A lock nut clamps two bearings onto the drive end of a ball screw. The bearings sit deep in a bored shoulder, and the nut has to stand far enough back for a key to reach its side screws. This part bridges the gap.

- Shaft: 15 mm journal.
- Front neighbour: the bearing's inner ring, 15 bore and 22 across its face, at z = 0.
- Rear neighbour: the lock nut's face, 25 across, at z = 5.
- Around it: a fixed bore of 29 mm.
- It turns with the screw at up to 3,000 rpm.
- It carries the nut's clamping force, and up to 3,790 N when the cylinder pulls.
- Five hundred are needed a year.

Everything here is compression between two flat faces, so a plain ring does the job. I turn it from C45 bar, which keeps its length under the nut, and blacken it against rust.

The outside is 22 mm, the same as the inner ring, so it uses the ring's full face and still runs 3.5 mm clear of the fixed bore. The inside is 15.1 mm: it slides over the journal without being forced, yet stays close to centre at 3,000 rpm.

It is 5 mm long, as the gap asks. Chamfers of 0.3 mm keep burrs off the bearing face. They leave about 166 mm² of contact, so the 3,790 N pull adds only 23 MPa.

The model, in OpenSCAD:

```openscad
// Spacer.

$fn = 96;

SHOULDER_L = 5;
SPACER_D = 22;
SPACER_BORE = 15.1;
EDGE = 0.3;  // chamfer of the outside and of the bore

// The profile of a plain diameter, as points (diameter, z), chamfered at both ends; a negative edge gives a bore.
function plain(d, z0, z1, edge) = [
    [d - 2 * edge, z0],
    [d, z0 + abs(edge)],
    [d, z1 - abs(edge)],
    [d - 2 * edge, z1]
];

function reverse(points) = [for (i = [len(points) - 1 : -1 : 0]) points[i]];

// The section of a turned shape, through points (diameter, z).
module half_section(points) {
    polygon([for (p = points) [p[0] / 2, p[1]]]);
}

outside = plain(SPACER_D, 0, SHOULDER_L, EDGE);
inside = plain(SPACER_BORE, 0, SHOULDER_L, -EDGE);

rotate_extrude()
    half_section(concat(outside, reverse(inside)));
```
